- Braces an upright plate on a moving bridge. The plate holds one end of a linear axis.
- Datum: the square corner where the upright's back meets the base plate.
- The upright is 172 mm high, with 6.6 mm holes on its centreline at 35 and 135 mm. The base plate has the same holes 30 and 100 mm behind the corner.
- A 12 mm post for a cable shelf lies against one side. It has two 6.6 mm holes, 24 mm behind the corner, at heights of 114 and 156 mm; the post is 30 mm wide.
- The bridge's earth lead needs an M6 point low on the same side.
- Load: 400 N down and 70 N m tipping the upright forward, away from this part.
- Indoors, damp. 40 a year.

Tipping is the main load. At the upright, 70 N m over screws 100 mm apart pulls the upper one with 700 N, which is little for an M6. The plate sees under 2 MPa at its base, so the threads set the thickness: 15 mm leaves 4.5 mm of metal on each side of an M6 in the edge.

It is milled from 6061 plate, which keeps the two mounting edges square, and those edges then set the upright. The edge threads are tapped in a jig.

The foot is 140 mm long, so the rear screw sits well back. From a 16 mm toe, the rear edge slopes up to a 55 mm top, where the shelf post still has its full width behind it. The post's two threads and the earth thread, 45 mm back and 30 mm up, go right through, so the same piece serves either end of the bridge.

CAD program (build123d, mm):

```python
"""End gusset."""

from types import SimpleNamespace as Sizes
from build123d import *

X, Y, Z = Vector(1, 0, 0), Vector(0, 1, 0), Vector(0, 0, 1)
PITCH = {3: 0.5, 4: 0.7, 5: 0.8, 6: 1, 8: 1.25, 12: 1.75, 20: 2.5}
LEAD_IN = 0.5
GUSSET_L, GUSSET_H, GUSSET_T, GUSSET_TOP, GUSSET_TOE = 140, 172, 15, 55, 16
GUSSET_BACK_SCREWS, GUSSET_SOLE_SCREWS = (35, 135), (-100, -30)
SHELF_POST = Sizes(x=(-39, -9), foot=100, arm=17, reach=-125, screws=(114, 156), corner=6)
STUD = Sizes(m=6, length=12, flange=(14, 2))
BRIDGE_EARTH = (-45, -GUSSET_T / 2, 30)  # in every piece, but used at one end of the bridge only
hole_table = []  # every drilled hole of the piece last built, for its programs


def rounds(points, way, d, length, mode=Mode.ADD):
    """Cylinders that start at the points and run along way."""
    with Locations(*[Plane(tuple(p), z_dir=way).location for p in points]):
        Cylinder(d / 2, length, align=(Align.CENTER, Align.CENTER, Align.MIN), mode=mode)


def drilled(points, way, d, depth, **more):
    rounds(points, way, d, depth, Mode.SUBTRACT)
    if more.get("bored") or more.get("reamed"):
        with Locations(*[Plane(tuple(p), z_dir=way).location for p in points]):
            Cone(d / 2 + LEAD_IN, d / 2, LEAD_IN, align=(Align.CENTER, Align.CENTER, Align.MIN), mode=Mode.SUBTRACT)
    if more.get("reamed") and not (more.get("through") or more.get("to_floor")):
        rounds(points, way, d - 0.2, depth + 1, Mode.SUBTRACT)
    hole_table.extend(dict(at=tuple(Vector(p)), way=tuple(way), d=d, depth=depth, **more) for p in points)


def tapped(points, way, m, depth, through=False, pitch=None):
    """A blind thread's core hole goes three pitches deeper."""
    pitch = pitch or PITCH[m]
    drilled(points, way, m, depth, pitch=pitch, through=through)
    if not through:
        rounds(points, way, m - pitch, depth + 3 * pitch, Mode.SUBTRACT)


def prism(plane, points, amount, both=False, mode=Mode.ADD):
    with BuildSketch(plane) as outline:
        Polygon(*points, align=None)
    extrude(outline.sketch, amount=amount, dir=plane.z_dir, both=both, mode=mode)


def gusset():
    outline = [(-GUSSET_L, 0), (0, 0), (0, GUSSET_H), (-GUSSET_TOP, GUSSET_H), (-GUSSET_L, GUSSET_TOE)]
    prism(Plane.XZ, outline, GUSSET_T / 2, both=True)
    tapped([(0, 0, z) for z in GUSSET_BACK_SCREWS], -X, 6, 14)
    tapped([(x, 0, 0) for x in GUSSET_SOLE_SCREWS], Z, 6, 13)


with BuildPart() as plate:
    gusset()
    tapped([(sum(SHELF_POST.x) / 2, -GUSSET_T / 2, z) for z in SHELF_POST.screws], Y, 6, GUSSET_T, through=True)
    tapped([BRIDGE_EARTH], Y, STUD.m, GUSSET_T, through=True)

result = plate.part
```
